Two lift motors stand back to back at the rear end of a boom. We need the forward half of their fairing; 80 a year.

Datum: the pod's centre, x outboard, y aft, z up.

- The motors' axes pass through the datum, one up and one down, both leaning 8° outboard. Each rotor is 128 mm across, from 44 to 80 mm along its axis. A 44 mm boss goes on to 103 mm and carries the propeller. Each motor stands on a metal plate, 116 mm across, from 32 to 38 mm along its axis.
- The motors need cooling air at their sides.
- A 50 mm tube leaves forward along y. The fairing comes on from the front, after the motors, and must pass a 73 mm fitting on that tube.
- A metal block has M4 threads in its sides, at x = ±38, y = -76, z = 0.
- The rear half meets this one at y = 66 and has no other support. Its four lugs reach inside, with screws 56 mm aft and 17 mm along each motor's axis.
- About 20 N of drag, rain and propeller wash.

Both motors lean the same way, so the shape is one half-cover tilted 8° and mirrored about the level plane. No simple mould would release it. It is printed in PA12 with 2.4 mm walls, which thin to 1.9 mm in a band about 22 mm along each motor's axis.

In plan it is half round about an axis 50 mm ahead of the motors, and straight from there to the seam. At its widest it is 74 mm from the motors' axes.

An 88 mm mouth in front passes the 73 mm fitting with 7.5 mm all round; the screw bosses behind it, 76.1 mm apart, leave 1.55 mm a side. At top and bottom, slots 52 mm wide run out to the seam, so the fairing slides past the 44 mm bosses with the motors in place. Notches 52 mm long in the sides let air reach the rotors.

Two bosses, 15 mm across, stand against the block and take the M4 screws, with their heads sunk in 9 mm recesses. They run into the curved wall, whose outside is up to 23 mm from the block, and leave that outside smooth. At 17 mm they would meet the wall only over their front half, and stop up to 3 mm short at the rear. Near the seam are four holes with flat seats for the screws into the rear half's lugs.

Both M4 screws lie on one line, so without a stop only friction would keep the two halves of the fairing from tipping, and PA12 creeps under the heads. At 2.4° the slots would touch the motors' turning bosses. So a 4 mm rib inside each side wall, at y = 0, slides in between the motor plates. It reaches in to 50 mm from the motors' axes, 8 mm past the plates' rims, and ends 0.3 mm short of both plates. It meets them at 0.2° (0.3 mm in 76), when the slots have closed by only 0.4 of their 4 mm.

CAD program (FreeCAD, mm):

```python
"""Rear pod nose."""

import FreeCAD as App
import Part
from FreeCAD import Vector

ORIGIN = Vector(0, 0, 0)
X = Vector(1, 0, 0)
Y = Vector(0, 1, 0)
UP = Vector(0, 0, 1)
SIDES = (1, -1)

PRINT_WALL = 2.4
CLEAR = {3: 3.4, 4: 4.5, 5: 5.5, 6: 6.6, 8: 9}
TAPPING_CLEAR = 3.9
CANT = 8
POD_BLOCK_W = 76
POD_BLOCK_Y = (60, 92)
POD_PIN_Y = sum(POD_BLOCK_Y) / 2
POD_COVER = [(0, 63, 172), (25, 64, 182), (45, 70, 230), (58, 74, 250), (72, 74, 228), (86, 69, 178), (96, 55, 120)]  # z, half width, tail
COVER_SEAM = 66
REAR_NOSE = 50
COVER_MOUTH = 88
COVER_VENT = (26, 52)
COVER_SCREW, COVER_SEAT, COVER_BOSS = (56, 17), 62.4, 46
COVER_RIB, COVER_RIB_T = [(50, -10), (61.5, -10), (61.5, 14), (64, 31.7), (50, 31.7)], 4  # x and z: from inside the wall to under the motor plate's rim, 0.3 short of it


def curve(rows, t, k):
    """Column k of a table at t in its first column, on a smooth curve through the rows."""
    ts = [row[0] for row in rows]
    i = min(max(sum(start <= t for start in ts) - 1, 0), len(rows) - 2)
    t = min(max(t, ts[0]), ts[-1])

    def rate(j):
        return (rows[j + 1][k] - rows[j][k]) / (ts[j + 1] - ts[j])

    def slope(j):
        if j in (0, len(rows) - 1):
            return rate(min(j, len(rows) - 2))
        before, after = ts[j] - ts[j - 1], ts[j + 1] - ts[j]
        return (rate(j - 1) * after + rate(j) * before) / (before + after)

    h = ts[i + 1] - ts[i]
    u = (t - ts[i]) / h
    return (1 + 2 * u) * (1 - u) ** 2 * rows[i][k] + u * (1 - u) ** 2 * h * slope(i) + u * u * (3 - 2 * u) * rows[i + 1][k] + u * u * (u - 1) * h * slope(i + 1)


def arcs(points):
    """A curve through an odd number of points, in circular arcs."""
    edges = []
    for a, m, b in zip(points[::2], points[1::2], points[2::2]):
        if m.distanceToLine(a, b - a) > 0.02:
            edges.append(Part.Arc(a, m, b).toShape())
        else:
            edges.append(Part.makeLine(a, b))
    return edges


def block(x0, x1, y0, y1, z0, z1, radius=0):
    """A box between limits, with its upright edges rounded."""
    box = Part.makeBox(abs(x1 - x0), abs(y1 - y0), abs(z1 - z0), Vector(min(x0, x1), min(y0, y1), min(z0, z1)))
    if radius:
        box = box.makeFillet(radius, [e for e in box.Edges if e.BoundBox.ZLength > 1])
    return box


def peg(diameter, at, along, length):
    return Part.makeCylinder(diameter / 2, length, Vector(*at), along)


COVER_ROWS = [(-z, *rest) for z, *rest in POD_COVER[:0:-1]] + POD_COVER
COVER_ZS = (-12, 0, 14, 24, 33, 41, 48, 54, 60, 66, 72, 78, 83, 87, 91, 94, 96)


def cover_size(z, k, inset):
    return min(curve(COVER_ROWS, z + dz, k) for dz in (-0.7 * inset, 0, 0.7 * inset)) - inset


def cover_levels(inset):
    return [*(z for z in COVER_ZS[::2] if z < COVER_ZS[-1] - 2 * inset), COVER_ZS[-1] - inset] if inset else COVER_ZS


def nose_body(centre, inset):
    """Half round about an upright axis ahead of the rotors', and straight from there to the seam."""
    side = [Vector(cover_size(z, 1, inset), -centre, z) for z in cover_levels(inset)]
    edges = Part.makePolygon(side).Edges if inset else arcs(side)
    back = Part.makePolygon([side[-1], Vector(0, -centre, side[-1].z), Vector(0, -centre, side[0].z), side[0]])
    half = Part.Face(Part.Wire(edges + back.Edges))
    front = half.revolve(Vector(0, -centre, 0), Vector(0, 0, -1), 180)
    straight = half.extrude(Y * (centre + COVER_SEAM + inset))
    return front.multiFuse([straight, straight.mirror(ORIGIN, X)]).removeSplitter()


def cover_half(centre):
    """The upper half of a pod's nose, before it leans with its motor."""
    top, (y, z) = COVER_ZS[-1], COVER_SCREW
    added, removed = [], []
    for hand in SIDES:
        out = X * hand
        removed.append(block(hand * 45, hand * 90, -COVER_VENT[0], COVER_VENT[0], COVER_VENT[1], top + 1))
        added.append(block(hand * 60, hand * 62, y - 8, COVER_SEAM, z - 7, z + 7))
        removed.append(peg(7.6, (hand * COVER_SEAT, y, z), out, 5))
        # keeps the fairing from tipping about its screws
        rib = [Vector(hand * u, -COVER_RIB_T / 2, v) for u, v in COVER_RIB]
        added.append(Part.Face(Part.makePolygon(rib + rib[:1])).extrude(Y * COVER_RIB_T))
        removed.append(peg(TAPPING_CLEAR, (hand * 50, y, z), out, 20))
    removed.append(block(-26, 26, -26, 2 * COVER_SEAM, top - 6, top + 1, radius=25))
    shell = nose_body(centre, 0).cut(nose_body(centre, PRINT_WALL))
    return shell.multiFuse(added).removeSplitter().cut(removed)


centre = REAR_NOSE


def screw_boss(hand):
    """The upper half's share of a boss; it ends in the middle of the wall, and leaves the outside smooth."""
    boss = peg(15, (hand * (POD_BLOCK_W / 2 + 0.05), -POD_PIN_Y, 0), X * hand, 23)
    return boss.common(nose_body(centre, PRINT_WALL / 2).rotated(ORIGIN, Y, CANT))


upper = cover_half(centre).rotated(ORIGIN, Y, CANT)
upper = upper.multiFuse([screw_boss(hand) for hand in SIDES])
upper = upper.cut(block(-200, 200, -400, 400, -100, 0)).removeSplitter()
part = upper.fuse(upper.mirror(ORIGIN, UP)).removeSplitter()

bores = [peg(COVER_MOUTH, (0, -(POD_BLOCK_Y[1] - 6), 0), Vector(0, -1, 0), 200)]
for hand in SIDES:
    bores.append(peg(CLEAR[4], (0, -POD_PIN_Y, 0), X * hand, 80))
    bores.append(peg(9, (hand * COVER_BOSS, -POD_PIN_Y, 0), X * hand, 40))

result = part.cut(bores).removeSplitter()
Part.show(result)
```
